A small white lamp warns that a measuring machine is about to move. It sits high on the machine's tower, 4 m above the floor, and is too small to notice. Design an orange cover that makes it a large signal, seen from the front and from above; 20 a year.

Take the tower's front face and the flat top of its lid as datums. The lamp's centre is 57 mm below the top, in the middle of the front. Its head is 22 mm in diameter, and its nose stands 2 mm proud of the front face. The lid is 3 mm plastic, its front edge rounded to 18 mm, and it lifts off when two screws of its own, farther back, are out. It has two holes for M5 at 80 mm either side of the middle and 80 mm behind the front face, with room for nuts below. The front itself can't be drilled. The tower travels and stops all day, and the lamp must stay replaceable.

Since only the lid can take screws, the lens is an angle that lies on top and hangs down over the front. It is 244 mm wide, of a diffusing grade of orange acrylic, which colours the light and spreads it.

The lamp alone wouldn't make a large signal. The nose is only 2 mm behind the acrylic, so it lights a spot about 30 mm wide, and the lid keeps its light from the top leg. So 200 mm of 24 V LED tape, switched with the lamp, is stuck along the lid's rounded front edge, where 7 mm is free under the bend. It has 120 LEDs a metre, close enough to look like one bar, and at 10 W a metre it adds 2 W to the lamp's line. The bend then glows both forward and upward, nine times as wide as the lamp's head; the front leg below it stays dimmer.

The tape's lead needs a 5 mm hole in the lid, which is asked of the lid's designer: through the rounded edge, 110 mm to one side of the middle, just past the tape's end. Farther back, the top leg lies flat on the lid and would pinch the lead. Below the lid, the lead has 200 mm of slack and a plug, so that the lid still comes off.

It is laser-cut from 4 mm sheet and bent once, hot, over a form with a 5 mm inside radius; 20 a year would never pay for a mould.

The front leg is 90 mm high overall and reaches 86 mm below the lid, 18 mm past the lamp's lower edge. Its inner face hangs 4 mm in front of the tower, so the lamp's nose keeps 2 mm of air. The top leg is 105 mm deep, which leaves 14 mm of acrylic behind the two 5.5 mm screw holes.

Two M5 screws with self-locking nuts hold it; plain ones would work loose, as both plastics creep and the tower stops all day. The nuts can be reached only from under the lid, and would just turn with the screws if these were undone in place. So for a new lamp, the lid's own two screws come out, and lid and lens lift off together.

CAD program (FreeCAD, mm):

```python
"""Lamp lens. Diffusing orange acrylic over the lamp that warns of a moving machine, and over the LED tape
on the lid's rounded front edge; it lies on the lid, at z = 0.
The tower's middle is y = 0, and its front face is y = -230."""

import math

import FreeCAD as App
import Part
from FreeCAD import Vector

RIGHT = Vector(1, 0, 0)
UP = Vector(0, 0, 1)
SIDES = (-1, 1)
CLEAR = {3: 3.4, 4: 4.5, 5: 5.5, 6: 6.6, 8: 9, 10: 11, 12: 13.5}  # ISO 273, medium
TOWER_DEPTH = 230
LENS = (244, 90, 105)
LENS_T = 4
BEND_R = 5  # inside the bend

LENS_SCREWS = [(s * 80, 80 - TOWER_DEPTH) for s in SIDES]

(wide, high, deep), front = LENS, -TOWER_DEPTH - 4 - LENS_T
back = front + deep
bottom = LENS_T - high
bend_y = front + LENS_T + BEND_R
bend_z = -BEND_R


def at(y, z):
    """A point of the profile, on the lens's left end."""
    return Vector(-wide / 2, y, z)


def bend(r):
    """The quarter circle from the top of the bend to its front."""
    d = r * math.sqrt(0.5)
    return Part.Arc(at(bend_y, bend_z + r), at(bend_y - d, bend_z + d), at(bend_y - r, bend_z)).toShape()


profile = Part.Wire([
    Part.makeLine(at(back, LENS_T), at(bend_y, LENS_T)),
    bend(BEND_R + LENS_T),
    Part.makeLine(at(front, bend_z), at(front, bottom)),
    Part.makeLine(at(front, bottom), at(front + LENS_T, bottom)),
    Part.makeLine(at(front + LENS_T, bottom), at(front + LENS_T, bend_z)),
    bend(BEND_R),
    Part.makeLine(at(bend_y, 0), at(back, 0)),
    Part.makeLine(at(back, 0), at(back, LENS_T)),
])
lens = Part.Face(profile).extrude(RIGHT * wide)

for x, y in LENS_SCREWS:
    lens = lens.cut(Part.makeCylinder(CLEAR[5] / 2, LENS_T + 2, Vector(x, y, -1), UP))

result = lens
Part.show(result)
```
